We need a reduction wheel that has to reach over a fixed post. Heights count from the top face of the gear beneath it, which can rise by 0.3 mm.

The post is 7.2 mm across, coaxial with the wheel, and ends at 4.7. A steel pinion rests on it and carries the wheel: its seat is 3.54 mm in diameter over a straight knurl, from 4.7 to 6.4, and its own teeth begin above that.

The driver stands 9.6 mm away: 12 teeth, module 0.3, 20°, shift +0.35, reaching up to 2.4. Above it, from 2.5, turns a larger pinion 6.9 mm across; from 6.9 a wheel of 15.2 mm on that axis reaches over part of yours.

The reduction is 4.33:1. Stall torque on this wheel is 118 mN·m, with friction left out. It runs in grease; 50,000 a year.

The wheel has to mesh low and hold its pinion high, with the post in between. A bell does both.

Its rim has 52 teeth, 1.5 mm thick, from 0.5 to 2.0 mm, so it passes 0.5 mm from the gears below and above. The teeth carry 15 N, roughly 90 MPa at the root. That is too much for acetal, so I use free-cutting brass. The bell is turned from bar and the rim hobbed.

The skirt is 9.6 mm outside and 7.8 inside: 0.9 mm of wall, and 0.3 mm clear of the post. The roof is 1.6 mm thick, with a 3.5 mm bore pressed on the 3.54 seat. Its underside stays 0.1 mm above the post, so the steel pinion takes the thrust and the brass doesn't rub. The top ends at 6.4, again 0.5 mm below the next wheel.

The model, in CadQuery:

```python
"""Second wheel."""

from math import acos, cos, pi, radians, sin, tan
import cadquery as cq


class Gear:
    def __init__(self, module, teeth, shift, backlash=0.015):
        self.module = module
        self.teeth = teeth
        self.shift = shift
        self.backlash = backlash


PRESSURE_ANGLE = 20
SECOND_WHEEL = Gear(0.3, 52, -0.45)


def tip_r(gear):
    return gear.module * (gear.teeth / 2 + 1 + gear.shift)


def root_r(gear):
    return tip_r(gear) - 2.25 * gear.module


LEAD_IN = 0.15
SECOND_WHEEL_T = 1.5
BELL_D, BELL_BORE, BELL_L, BELL_ROOF = 9.6, 7.8, 5.9, 1.6
SECOND_SEAT_D = 3.5


def section(*points):
    """Half the section of a round piece, from (radius, height) points."""
    return cq.Workplane("XZ").polyline(points).close()


def teeth(gear):
    """The outline of an involute spur gear, with a tooth on +x."""
    m, z, angle = gear.module, gear.teeth, radians(PRESSURE_ANGLE)
    tip, root, base = tip_r(gear), root_r(gear), m * z / 2 * cos(angle)
    start = max(root + m / 2, base)
    flank = (start + tip) / 2

    def involute(a):
        return tan(a) - a

    def half_angle(r):
        on_pitch = (pi / 2 + 2 * gear.shift * tan(angle) - gear.backlash / m) / z
        return on_pitch + involute(angle) - involute(acos(min(base / r, 1)))

    def at(r, a):
        return r * cos(a), r * sin(a)

    outline = cq.Workplane("XY").moveTo(*at(start, -half_angle(start)))
    for middle in (2 * pi * k / z for k in range(z)):
        outline = (
            outline
            .threePointArc(at(flank, middle - half_angle(flank)), at(tip, middle - half_angle(tip)))
            .threePointArc(at(tip, middle), at(tip, middle + half_angle(tip)))
            .threePointArc(at(flank, middle + half_angle(flank)), at(start, middle + half_angle(start)))
            .threePointArc(at(root, middle + pi / z), at(start, middle + 2 * pi / z - half_angle(start)))
        )
    return outline.close()


def bore_section(d, z0, z1):
    """A through bore with a lead-in at each mouth."""
    r = d / 2
    return section((0, z0), (r + LEAD_IN, z0), (r, z0 + LEAD_IN), (r, z1 - LEAD_IN), (r + LEAD_IN, z1), (0, z1))


def make_second_wheel():
    """A bell that covers the post and lifts its pinion to the next wheel; z = 0 is the rim's underside, 0.5 above the gear beneath."""
    bell = section(
        (0, SECOND_WHEEL_T),
        (BELL_D / 2, SECOND_WHEEL_T),
        (BELL_D / 2, BELL_L - 0.3),
        (BELL_D / 2 - 0.3, BELL_L),
        (0, BELL_L),
    ).revolve(360, (0, 0, 0), (0, 1, 0))
    bore = cq.Workplane("XY").circle(BELL_BORE / 2).extrude(BELL_L - BELL_ROOF)
    seat = bore_section(SECOND_SEAT_D, BELL_L - BELL_ROOF, BELL_L).revolve(360, (0, 0, 0), (0, 1, 0))
    return teeth(SECOND_WHEEL).extrude(SECOND_WHEEL_T).union(bell).cut(bore).cut(seat)


result = make_second_wheel()
```
